- **What it does:** backs up the thin top of a drum scale's base, and takes the threads of the load cell and overload stops.
- **Datum:** centre of the base's top sheet. The pad lies against its underside.
- **Base:** 4 mm stainless sheet, 340 long; its legs' inner faces are 76 either side of centre, with a 4 mm inside bend radius.
- **Load cell screws:** four M8 at x ±15, y −47 and −72, reaching 9 mm below the sheet.
- **Overload stops:** four M12 at x ±30, y ±125.
- **Worst load:** 2,450 N down on a single stop.
- **Environment:** over a spill sump, solvent vapour.
- **Number:** 120 a year.

The hard case is one stop taking everything. It stands 46 mm from one leg and 106 from the other, so the bending moment is 2,450 × 46 × 106 / 152 = 79 N m. A 50 mm wide strip of the 4 mm sheet alone, less the stop's hole, would see about 800 MPa and yield.

A 10 mm plate of 304 brings the same strip to 124 MPa without counting the sheet. It also gives the M8 screws 9 mm of thread, and the M12 stops 10 mm.

The pad is 140 × 290, which clears the base's bend radii and leaves 20 mm beyond the outer stops. It is laser-cut, then tapped. A 110 × 100 window lies behind the cell's screws; it leaves the full 50 mm strip under the rear stops. Welded to the sheet, the pad passes its load out to the legs.

CAD program (FreeCAD, mm):

```python
"""Scale pad. Tapped for the load cell's screws and the overload stops, it carries their loads out to the base's legs."""

import FreeCAD as App
import Part
from FreeCAD import Vector

BEAM_OFFSET = 125
SCALE_PAD = (140, 290)
SCALE_PAD_T = 10
OVERLOAD_STOPS = [(x, y) for x in (-30, 30) for y in (-BEAM_OFFSET, BEAM_OFFSET)]
CELL_BOLTS = [(x, y) for x in (-15, 15) for y in (47, 72)]


def slab(w, h, z0, z1, r, at=(0, 0)):
    """Rectangle with corner radius r, between two heights."""
    x, y = at
    box = Part.makeBox(w, h, z1 - z0, Vector(x - w / 2, y - h / 2, z0))
    corners = [e for e in box.Edges if e.BoundBox.ZLength > (z1 - z0) / 2]
    return box.makeFillet(r, corners)


def holes(d, at):
    return [Part.makeCylinder(d / 2, SCALE_PAD_T + 2, Vector(x, y, -SCALE_PAD_T - 1)) for x, y in at]


FIXED_BOLTS = [(x, -y) for x, y in CELL_BOLTS]

piece = slab(*SCALE_PAD, -SCALE_PAD_T, 0, 5)
piece = piece.cut(slab(110, 100, -SCALE_PAD_T, 0, 10, (0, 45)))
piece = piece.cut(holes(8, FIXED_BOLTS) + holes(12, OVERLOAD_STOPS))

result = piece
Part.show(result)
```
